- Carries the light of a red, green and blue status lamp to the outside of a beam's end, so that it is seen from both sides and from below.
- Datum: centre of the beam's end plate, 250 mm wide and 180 high; y is up.
- It is clamped between that plate and a cover, in a gap of 15 mm that starts at y = −24 and goes down.
- Light source: a board 180 x 50 mm, centred at y = −42, inside the gap.
- Two posts of the cover, up to 10.5 mm thick, cross the gap at x ±110, y = −55.
- The cover's lower edge reaches y = −102 in the middle.
- At one of the beam's two ends a column's head plate lies below: 300 mm wide, its top at y = −105, reaching 30 mm out from the end plate.
- Indoors; no load but the clamping.
- Yearly need: 400.

The light starts in the middle and has to come out at three edges, so the shape is a U round the board. Its inner edge lies at x ±98 and y = −70, which leaves 8 mm beside the board and 3 mm below it.

The outer edge stands 15 mm proud of the beam's sides and 12 mm below it. Flush with the beam it would show only a thin line; proud, it also glows toward someone standing along the beam. At the bottom it ends level with the cover. At the end over the column, the head plate lies 3 mm under the band and reaches 15 mm past it, so there the band is not seen from below. The head plate's designer is therefore asked to make it 30 mm shorter. It then ends flush with the end plate, and the band's full 15 mm shows from below at this end too. The band keeps one shape for both ends.

Translucent acrylic spreads the light, and a 15 mm sheet fills the gap, but not surely as it comes: extruded sheet may be 5% out, which is 0.75 mm. The posts stand on the end plate, so a thin band would be loose, and a thick one would hold the cover off the plate. Each sheet is therefore measured, and the band skimmed, or backed with tape, to between 15.1 and 15.3 mm. The shape is flat with straight walls, so it is laser-cut and needs no tool. The two 11 mm holes give the posts play, so the band is held by clamping alone. The outer corners are rounded or bevelled, because they stick out.

The model, in build123d:

```python
"""Light band."""

import math
import re
from typing import NamedTuple
from build123d import *

X = (1, 0, 0)
Z = (0, 0, 1)
MINUS_Z = (0, 0, -1)
CUT = Mode.SUBTRACT
STANDING = (Align.CENTER, Align.CENTER, Align.MIN)
PITCH = {3: 0.5, 4: 0.7, 5: 0.8, 6: 1, 8: 1.25, 10: 1.5, 12: 1.75, 24: 3}
CLEARANCE = {3: 3.4, 4: 4.5, 4.2: 4.8, 5: 5.5, 6: 6.6, 8: 9, 10: 11, 12: 13.5, 24: 25}
COUNTERBORE = {4: 8, 4.2: 9, 5: 10, 6: 11, 8: 15, 10: 17.5}
PRESS = 0.02
WALL = 3


class Bore(NamedTuple):
    """A set of like holes in one face of a piece. kind: drill, sink (counterbore), tap, ream or bore."""
    kind: str
    d: float
    depth: float
    way: tuple
    points: list
    through: bool = True
    pitch: float = 0
    pilot: float = 0  # how far the drill runs on below a blind reamed hole


def frame(origin, x_dir=X, z_dir=Z):
    return Plane(origin=origin, x_dir=x_dir, z_dir=z_dir).location


def pointing(origin, way):
    return Plane(origin=origin, z_dir=way).location


def point(at, p):
    return tuple(round(v, 4) + 0.0 for v in (at * Pos(*p)).position)


def heading(at, way):
    return tuple(round(v, 6) + 0.0 for v in (at * Pos(*way)).position - at.position)


def grid(xs, ys, z=0):
    return [(x, y, z) for x in xs for y in ys]


def both(v):
    return -v, v


class Screws(NamedTuple):
    """A hole series: the screws of one joint, with the holes of the pieces on both sides of its face."""
    size: str
    at: Location
    points: list  # on the joint's face
    way: tuple
    grip: float  # from under the head to that face
    sink: float = 0

    @property
    def d(self):
        return float(re.findall(r"[\d.]+", self.size.split()[1])[0])

    @property
    def length(self):
        return float(self.size.rpartition("x")[2])

    def seen(self, piece, back=0):
        to = piece.inverse() * self.at
        return heading(to, self.way), [point(to, Vector(p) - Vector(self.way) * back) for p in self.points]

    def heads(self, back=None):
        way, points = self.seen(Location(), self.grip if back is None else back)
        return [pointing(p, -Vector(way)) for p in points]

    def nuts(self, sheet):
        """Their places behind a sheet on the far side of the face."""
        return [at * frame((0, 0, 0), X, MINUS_Z) for at in self.heads(-sheet)]

    def passage(self, piece, sheet):
        return [Bore("drill", CLEARANCE[self.d], sheet, *self.seen(piece))]

    def clearance(self, piece, thickness=None, back=None):
        back = self.grip + self.sink if back is None else back
        holes = [Bore("drill", CLEARANCE[self.d], thickness or back, *self.seen(piece, back))]
        if back > self.grip and self.sink:
            holes.append(Bore("sink", COUNTERBORE[self.d], self.sink, *self.seen(piece, back), False))
        return holes

    def threads(self, piece, wall=0):
        return [Bore("tap", self.d, wall or math.ceil(self.length - self.grip + 2 * PITCH[self.d]), *self.seen(piece), bool(wall))]

    def reamed(self, piece, side, pilot=1):
        """Dowel holes: side 1 in the piece that the dowels are pressed into, -1 in the piece that is put over them."""
        way, points = self.seen(piece)
        return [Bore("ream", self.d - side * PRESS, self.length / 2 + (side < 0), tuple(side * v + 0.0 for v in way), points, False, pilot=pilot)]


def boss(d, z0, z1, at=((0, 0),), mode=Mode.ADD):
    with Locations(*[(p[0], p[1], min(z0, z1)) for p in at]):
        Cylinder(d / 2, abs(z1 - z0), align=STANDING, mode=mode)


def outline(*corners):
    """A polygon; a third number rounds that corner."""
    if sum(a[0] * b[1] - b[0] * a[1] for a, b in zip(corners, corners[1:] + corners[:1])) < 0:
        corners = corners[::-1]
    with BuildSketch() as sketch:
        Polygon(*[c[:2] for c in corners], align=None)
        for radius in {c[2] for c in corners if len(c) > 2}:
            fillet([v for v in sketch.vertices() if any(len(c) > 2 and c[2] == radius and math.dist(c[:2], (v.X, v.Y)) < 1e-4 for c in corners)], radius)
    return sketch.sketch


BAND_HOLE = 11
BAND_T, BAND_OUT, BAND_IN, BAND_TOP = 15, (140, -102), (98, -70), -25
CAP_SCREWS = Screws("ISO4762 M5x25", Location(), grid(both(110), (68, -55)), MINUS_Z, BAND_T + WALL)


def band_outline(play=0):
    (x, y), (inner_x, inner_y), top = BAND_OUT, BAND_IN, BAND_TOP + play
    half = [(x, y, 12), (x, top - 14, 4), (x - 14, top), (inner_x - play, top), (inner_x - play, inner_y + play, 6)]
    return outline(*half, *[(-c[0], *c[1:]) for c in half[::-1]])


with BuildPart() as band:
    extrude(band_outline(), BAND_T)
    boss(BAND_HOLE, 0, BAND_T, [p for p in CAP_SCREWS.points if p[1] < 0], CUT)

result = band.part
```
